A rocker, a clutch, gears and a cam all turn on one fixed shaft across a pool cleaner. Measure along it from the left thrust face, in mm.

- The thrust faces belong to two end blocks and lie 130.9 apart. Each block has a blind hole 11.3 deep behind its face, and grips the shaft at the bottom of it. Take the supports 9 behind the faces.
- Suction on the rocker pulls with 35 N, centred 30 from the left face.
- The shaft may bow 0.2 at most, to keep the gears in mesh.
- Hubs on it are 10 to 12 across. Their bores will be made to suit the shaft.
- Plastic runs directly on it, wet, in chlorinated water with fine sand.
- Parts are threaded on by hand. 30,000 a year.

Bow decides the diameter. The supports are 149 mm apart and the load sits 39 mm from one of them. For a steel rod of 6 mm that gives 35 × 39² × 110² / (3 × 193,000 × 63.6 × 149), about 0.12 mm under the load, and the highest point bows 0.14 mm. At 5 mm it would be 0.24 mm under the load, which is too much. A thicker rod would only thin the 10 mm hubs.

The length is 130.9 + 2 × 11.3 = 153.5 mm, so both ends reach the bottom of their holes.

I take ground rod in 316 stainless for the chlorine, and its ground surface is the bearing surface as bought. The shop saws it, faces it and puts a 0.5 mm chamfer on both ends, so the end blocks and bores start easily. It has no groove, flat or shoulder, because the blocks grip it and bound the parts along it.

The model, in build123d:

```python
"""Long shaft. z runs along it from its left end, 11.3 mm behind the left thrust face.

STACK_X holds the two thrust faces, measured from the middle of the rocker.
"""

from build123d import *

SHAFT_D = 6
BLOCK_BOSS = 4
BLOCK_LENGTH = 9.8
BLOCK_FLOOR = 2.5
STACK_X = (-30.35, 100.55)
BLOCK_BORE = BLOCK_BOSS + BLOCK_LENGTH - BLOCK_FLOOR
LONG_SHAFT_LENGTH = round(STACK_X[1] - STACK_X[0] + 2 * BLOCK_BORE, 1)
SHAFT_CHAMFER = 0.5
length = LONG_SHAFT_LENGTH

with BuildPart() as shaft:
    Cylinder(SHAFT_D / 2, length, align=(Align.CENTER, Align.CENTER, Align.MIN))
    chamfer(shaft.edges().filter_by(GeomType.CIRCLE), SHAFT_CHAMFER)

result = shaft.part
```
